This part carries a fixed front wheel under the tip of an engine stand's leg. The leg is a 40 mm wide steel tube whose flat underside is 104 mm above the floor. The wheel is 80 mm across and 30 mm wide, with a hub 36 mm long, and turns on a bush clamped by an M10 bolt, 40 mm above the floor. Each wheel bears about 3 kN, plus side scrub as the stand is rolled over rough, oily concrete. With two on every stand, the yearly need is 20,000.

At 20,000 a year a progressive die pays, so the fork is one strip of 5 mm steel, pierced, bent to a U and cut off. I choose S235 because it takes an inside bend radius of one thickness, and it welds readily to the leg.

The gap is 38 mm, which leaves the hub 1 mm on each side. The axle holes are 64 mm below the crown's top, as the two heights require, and 10.5 mm across for the M10 bolt. They lie well away from the bends, so they stay round. The wheel clears the inside of the crown by 64 - 5 - 40 = 19 mm, enough for grit to pass.

The blades are 50 mm wide, which stiffens them fore and aft and gives a long seat for the welds. Their lower corners are rounded to 20 mm and end 20 mm above the floor. Bearing pressure at the bolt is low: 3,000/(2 x 5 x 10) = 30 MPa.

The part in CadQuery (millimetres):

```python
"""Fork. The origin is the middle of the crown's top, 104 mm above the floor, and Z points up."""

import cadquery as cq

CLEAR = {8: 9, 10: 10.5, 12: 13, 14: 15}
TUBE_H = 80
BASE_Z = 144
WHEEL_D = 80
FORK_W = 50
FORK_T = 5
FORK_GAP = 38
FORK_TIP = 20
AXLE_DROP = BASE_Z - TUBE_H / 2 - WHEEL_D / 2


def fork_rake(lead, drop):
    """How far the blades' ends lie ahead of the crown."""
    return lead * (1 + FORK_TIP / (drop - 2 * FORK_T))


def make_fork(lead=0, drop=AXLE_DROP):
    depth, half, rake = drop + FORK_TIP, FORK_W / 2, fork_rake(lead, drop)
    length = 2 * (half + rake)
    gap = (
        cq.Workplane("XY", origin=(0, 0, -depth - FORK_T))
        .box(FORK_GAP, length, depth, centered=(True, True, False))
        .edges("|Y and >Z")
        .fillet(FORK_T)
    )
    section = (
        cq.Workplane("XY", origin=(0, 0, -depth))
        .box(FORK_GAP + 2 * FORK_T, length, depth, centered=(True, True, False))
        .edges("|Y and >Z")
        .fillet(2 * FORK_T)
        .cut(gap)
    )
    blade = (
        cq.Workplane("YZ")
        .polyline([
            (-half, 0),
            (-half, -2 * FORK_T),
            (rake - half, -depth),
            (rake + half, -depth),
            (half, -2 * FORK_T),
            (half, 0),
        ])
        .close()
        .extrude(FORK_GAP, both=True)
        .edges("|X")
        .edges("<Z")
        .fillet(FORK_TIP)
    )
    axle = (
        cq.Workplane("YZ", origin=(0, lead, -drop))
        .circle(CLEAR[10] / 2)
        .extrude(FORK_GAP, both=True)
    )
    return section.intersect(blade).cut(axle)


result = make_fork()
```
